Each phase of a servo motor needs a conductor from its winding board to the power plug, for 2.5 A continuous and 9.1 A in short peaks. The plug grips two blades per phase, 0.5 mm thick and 3.5 mm wide, centred 3.15 mm either side of its middle. The board stands upright, its near face 4.9 mm behind that middle; it is 1.2 mm thick and has a 1.1 mm hole. The blades' ends must stand 4.9 mm above the hole's axis. Neighbouring phases lie 3.1 mm away, at 230 V. The surroundings get hot, and plugs are changed now and then. 150,000 a year.

Both blades and the board's hole lie in one plane, so the contact can be a flat blank with no bends. I stamp it from 0.5 mm brass C260, the thickness that the plug wants, then tumble it, plate it with 2 µm of nickel and gild it so that the contact surfaces stay clean. Without the nickel, zinc and copper from the brass would creep through the gold in the heat and tarnish it.

It is a fork. A bridge 1.3 mm high joins the two blades, and both share the current. From the foot of the rear blade a tail, 0.8 mm wide, passes through the board and stands out 0.3 mm for solder. The blade's edge above it comes up to the board's face.

The tail is the narrowest place, at 0.8 x 0.5 = 0.4 mm². Its free length is only 1.5 mm, about 0.23 milliohm, so even 9.1 A makes just 0.02 W there. Being flat, the contact leaves 2.6 mm to its neighbour. The blades' corners are rounded by 0.4 mm to lead the plug on.

The model, in CadQuery:

```python
"""Power contact."""

import cadquery as cq

BOARD_T, PIN_PROUD = 1.2, 0.3
RING_Z = 68.4
PIN_TIP_Z = RING_Z + BOARD_T + PIN_PROUD
PAD_Z = 63.5
ROW_PITCH = 6.3
BLADE_W = 3.5
BLADE_T = 0.5
BLADE_Y = 34.7
BRIDGE_Y = 29.4
BRIDGE_H = 1.3
TAIL_W = 0.8


def fork_corners():
    """The two blades of a contact as (x, y, corner radius): x rearward from the socket's middle, y up from its bridge's underside."""
    outer, inner, top = (ROW_PITCH + BLADE_W) / 2, (ROW_PITCH - BLADE_W) / 2, BLADE_Y - BRIDGE_Y
    return [(outer, top, 0.4), (inner, top, 0.4), (inner, BRIDGE_H, 0.4), (-inner, BRIDGE_H, 0.4), (-inner, top, 0.4), (-outer, top, 0.4), (-outer, 0, 0.3)]


def contact_corners():
    """A phase's contact, with its tail for the board."""
    tail = PIN_TIP_Z - PAD_Z
    return [*fork_corners(), (tail, 0, 0.25), (tail, TAIL_W, 0.25), (fork_corners()[0][0], TAIL_W, 0)]


def make_power_contact():
    corners = contact_corners()
    part = cq.Workplane("XY").polyline([(x, y) for x, y, _ in corners]).close().extrude(BLADE_T)
    for x, y, r in corners:
        if r:
            part = part.edges("|Z").edges(cq.selectors.NearestToPointSelector((x, y, BLADE_T / 2))).fillet(r)
    return part


result = make_power_contact()
```
